- Shields the shaft seals behind each wheel of a sewer crawler from grit, and closes the inner end of the wheel's keyway, which is packed with grease.
- Turns with the axle: 16 mm wheel seat, with a 20 mm shoulder behind it.
- The wheel's web is clamped towards that shoulder by an M6 screw, about 5 kN; 2 mm lies between them.
- Keyway: reaches 10.3 mm from the axis.
- Housing, standing still: its mouth is 35 mm across and flares to 36 at the end. The outer seal ends 0.5 mm inside the shoulder's face.
- Silty water, 48 rpm.
- Four wheels per crawler, 400 washers a year.

A flat disc does both jobs, so it is laser-cut from 2 mm sheet, which fills the gap between shoulder and wheel. It stands in silty water and carries the clamping force, hence 316 stainless. The shoulder, with its edge broken, touches between 16.2 and about 19.2 mm: 83 mm², or 60 MPa at 5 kN. A plastic disc would creep there and loosen the wheel.

The outside is 34 mm. That leaves 0.5 mm a side at its rear face, where the mouth is still 35 mm, narrow enough to hold back coarse grit and wide enough that the disc doesn't rub. It also covers the keyway well past its 10.3 mm. The bore of 16.2 mm slips over the wheel seat.

CAD program (CadQuery, mm):

```python
"""Grit washer."""

import cadquery as cq

WHEEL_SEAT_D = 16
GRIT_WASHER_D, GRIT_WASHER_T = 34, 2  # runs in the housing's mouth, and shuts the inner end of the rim's keyway

washer = (
    cq.Workplane("XY")
    .circle(GRIT_WASHER_D / 2)
    .circle((WHEEL_SEAT_D + 0.2) / 2)
    .extrude(GRIT_WASHER_T)
)

result = washer
```
